We need the post that backs the leaf spring in a plug-in contact cluster. Nine copper fingers on each side of a cluster are pressed onto a 4000 A conductor by one spring per side, and that spring leans on this post along its whole length.

The post stands between two stainless plates, each 3 mm thick with a 6 mm hole for it. Their inner faces must stay 92.2 apart, so that the fingers between them can move. Each finger is pressed at two places with 39 N, so the post carries about 700 N, spread along it. It mustn't bow by more than 0.1, or the middle fingers lose force.

The whole cluster has to come off its conductor in one piece. There are two posts in a cluster and six clusters: 7,200 a year.

Stiffness decides the diameter. Taken as a beam on two supports, a 10 mm bar under 700 N spread over 92 mm bows 0.08. An 8 mm bar would bow 0.18, too much. Stress at 10 mm is only some 80 MPa.

The ends step down to 6 mm spigots. Their shoulders lie 92.2 apart and set the plates' distance, so it doesn't depend on how hard the ends are riveted. Each spigot passes its 3 mm plate and is formed to a head 8 across and 0.8 high. Riveting at both ends ties the plates together, and fingers and springs stay captive when the cluster is taken off.

The post sits right beside the alternating current, so I use stainless 304, which is practically non-magnetic and needs no plating. It is turned from 10 mm bright bar, whose surface stays as it is where the spring leans.

CAD program (OpenSCAD, mm):

```openscad
// Cluster post. Backs a spring: 700 N bow it by less than 0.1.

$fn = 96;

PLAY = 0.06;
STUD_H = 92;
CLUSTER_PLATE_T = 3;
CLUSTER_POST_D = 10;
CLUSTER_SPIGOT_D = 6;
CLUSTER_IN = STUD_H / 2 + 0.1;

HEAD_D = CLUSTER_SPIGOT_D + 2;
HEAD_H = 0.8;

middle = CLUSTER_IN + CLUSTER_PLATE_T;

// The end of a shank below z = 0, spun over to a head.
module rivet_end(head, high) {
    translate([0, 0, -high])
        cylinder(d = head, h = high);
}

module cluster_post() {
    // The post, between the cluster plates
    translate([0, 0, CLUSTER_PLATE_T])
        cylinder(d = CLUSTER_POST_D, h = 2 * CLUSTER_IN);

    // The spigots, one shank running into both heads
    translate([0, 0, -HEAD_H / 2])
        cylinder(d = CLUSTER_SPIGOT_D - PLAY, h = 2 * middle + HEAD_H);

    rivet_end(HEAD_D, HEAD_H);
    translate([0, 0, 2 * middle])
        mirror([0, 0, 1])
            rivet_end(HEAD_D, HEAD_H);
}

cluster_post();
```
